The dirty-water tank of a floor robot has a loose lid that suction holds down. Without suction it could slide off the tank's rim, so it needs something underneath to centre it.

- Tank mouth: 152 × 192 mm inside, corner radius 26, wall 4 mm.
- Lid: flat clear acrylic, 6 mm, larger than the mouth.
- A foam seal, 3 mm thick and 2 when squeezed, is glued under the lid round the mouth. Its opening is 149.6 × 189.6 mm.
- Cleaners lift the lid with wet gloves, many times a week, and check the tank through it.
- It must drop in without careful aiming, and wipe clean.
- Diluted disinfectant.
- 200 a year.

A closed ring centres the lid in both directions and leaves the middle open to look through. It is laser-cut from the same clear 6 mm acrylic as the lid: the two can be cemented with solvent, swell and shrink alike, and the ring hardly hides the tank. The laser leaves stress in the cut edges, which craze when the cement wets them, so the ring is annealed at about 80 °C and cooled slowly before it is cemented.

Outside it measures 149 × 189 mm. That leaves 1.5 mm to the tank's wall all round, enough to drop in easily, and 0.3 mm to the seal's opening, so the ring also shows where the seal is to be glued. The corners run parallel to the mouth's, at 24.5 mm.

Of the 6 mm thickness the squeezed seal takes 2, and 4 mm reach into the mouth. Without suction the seal springs back to 3 mm, and 3 mm of the ring still reach in. That stops the lid from sliding, yet it comes free with a short lift.

The ring is 10 mm wide, which gives the cement a broad joint. It has no holes or pockets to hold dirt. The 0.3 mm slit between ring and seal, up to 3 mm deep, would hold it, and no cloth gets in there. So once the seal is glued on, the slit is filled all round with neutral-curing silicone, pressed in with a spatula and wiped off flush with the seal. The seal's inner edge hangs 1.2 mm inside the mouth, clear of the tank's rim, so the suction hardly strains the filling. A new seal needs a new filling. The model below shows the ring alone.

CAD program (FreeCAD, mm):

```python
"""Lid ring."""

import FreeCAD as App
import Part
from FreeCAD import Vector

TANK_WALL = 4
RECOVERY = (160, 200)
RECOVERY_R = 30
RECOVERY_LID_T = 6
LID_RING_W = 10


def recovery_plan(grow):
    """The recovery tank's section, grown all round."""
    x, y = [v / 2 + grow for v in RECOVERY]
    r = RECOVERY_R + grow
    corners = [(1, 1, 0), (-1, 1, 90), (-1, -1, 180), (1, -1, 270)]
    arcs = [
        Part.makeCircle(r, Vector(sx * (x - r), sy * (y - r), 0), Vector(0, 0, 1), a, a + 90)
        for sx, sy, a in corners
    ]
    edges = []
    for arc, following in zip(arcs, arcs[1:] + arcs[:1]):
        edges += [arc, Part.makeLine(arc.Vertexes[-1].Point, following.Vertexes[0].Point)]
    return Part.Face(Part.Wire(edges))


def recovery_ring(outer, inner, t):
    """A flat frame round the recovery tank's section, between two offsets from its outer face."""
    up = Vector(0, 0, t)
    return recovery_plan(outer).extrude(up).cut(recovery_plan(inner).extrude(up))


def make_lid_ring():
    """Cemented under the lid; it centres it in the tank's mouth."""
    # The 0.3 slit between ring and seal is filled with neutral-curing silicone once the seal is glued on.
    return recovery_ring(-TANK_WALL - 1.5, -TANK_WALL - 1.5 - LID_RING_W, RECOVERY_LID_T)


result = make_lid_ring()
Part.show(result)
```
